- Holds the outer bearing and the seal of a track axle in the hull's side plate. Two per robot, 120 a year.
- Datum: the plate's outer face on the axle's centre line, z outward.
- Side plate: 8 mm thick, hole Ø92, six M5 threads on Ø106.
- Ball bearing 6010, 50 × 80 × 16, at z −8 to 8; it goes in from inside the hull.
- Shaft seal 55 × 72 × 8, on the axle's Ø55 collar, fitted from outside, its outer face at z 18.
- The track wheel turns beyond z 19.
- Worst load: 5.2 kN radial at the bearing, when the robot lands on its outermost wheel. The axle turns at 60 rpm.
- Grease inside; mud and water outside. Sealant closes the joint between carrier and plate, and threadlocker the M5 threads, which run right through the plate.

Bearing, seal and plate share one axis, so the carrier is a turned ring of 6061-T6. The bearing's seat and the pilot are cut in one chucking, which keeps the axle true to the plate.

The Ø91.9 pilot fills the plate's full 8 mm and takes the radial load: 5,200 / (92 × 8) = 7 MPa. The screws hold the Ø120, 6 mm flange down against the small tilt of a bearing that is centred 4 mm outside the pilot's middle. Within the plate, about 6 mm of wall remains round the bearing.

A 2 mm lip with a 68 mm bore parts the two seats. The bearing stops against it from inside and the seal sits beyond it, so neither can push the other out. The Ø88 nose ends at z 18, 1 mm short of the turning wheel, which covers the seal from direct mud.

CAD program (CadQuery, mm):

```python
"""Bearing carrier. z runs outward from the robot's middle: the side plate's outer face, z = 0 in the brief, is at z = 188 here."""

import cadquery as cq

CLEAR = {3: 3.4, 4: 4.5, 5: 5.5, 6: 6.6, 8: 9}  # ISO 273 clearance holes
RUN = 0.1
SNUG = 0.012

HULL_HALF = 188
WALL = 8
INSIDE = HULL_HALF - WALL
OUTER_BEARING_Z = INSIDE
CARRIER_D, CARRIER_FLANGE, CARRIER_OUT = 92, 6, 206
CARRIER_SCREWS_D, CARRIER_SCREWS_COUNT = 106, 6
B6010_OD, B6010_WIDTH = 80, 16

shoulder, flange = OUTER_BEARING_Z + B6010_WIDTH, HULL_HALF + CARRIER_FLANGE
seat_r, body_r = (B6010_OD - SNUG) / 2, (CARRIER_D - RUN) / 2

# seats of a 6010 bearing and a 55 x 72 seal
carrier = (
    cq.Workplane("XZ")
    .polyline([
        (seat_r, INSIDE),
        (body_r, INSIDE),
        (body_r, HULL_HALF),
        (120 / 2, HULL_HALF),
        (120 / 2, flange),
        (88 / 2, flange),
        (88 / 2, CARRIER_OUT),
        (72 / 2, CARRIER_OUT),
        (72 / 2, shoulder + 2),
        (68 / 2, shoulder + 2),
        (68 / 2, shoulder),
        (seat_r, shoulder),
    ])
    .close()
    .revolve(360, (0, 0, 0), (0, 1, 0))
)

carrier = carrier.faces("<Z").edges().chamfer(0.5)
carrier = carrier.edges("%CIRCLE").edges(cq.selectors.RadiusNthSelector(-1)).edges(">Z").chamfer(0.5)
carrier = carrier.faces(">Z").edges(cq.selectors.RadiusNthSelector(-1)).chamfer(1)
carrier = carrier.faces(">Z").edges(cq.selectors.RadiusNthSelector(0)).chamfer(0.8)

screw_holes = (
    cq.Workplane("XY")
    .workplane(offset=HULL_HALF)
    .polarArray(CARRIER_SCREWS_D / 2, 0, 360, CARRIER_SCREWS_COUNT)
    .circle(CLEAR[5] / 2)
    .extrude(CARRIER_FLANGE)
)

result = carrier.cut(screw_holes)
```
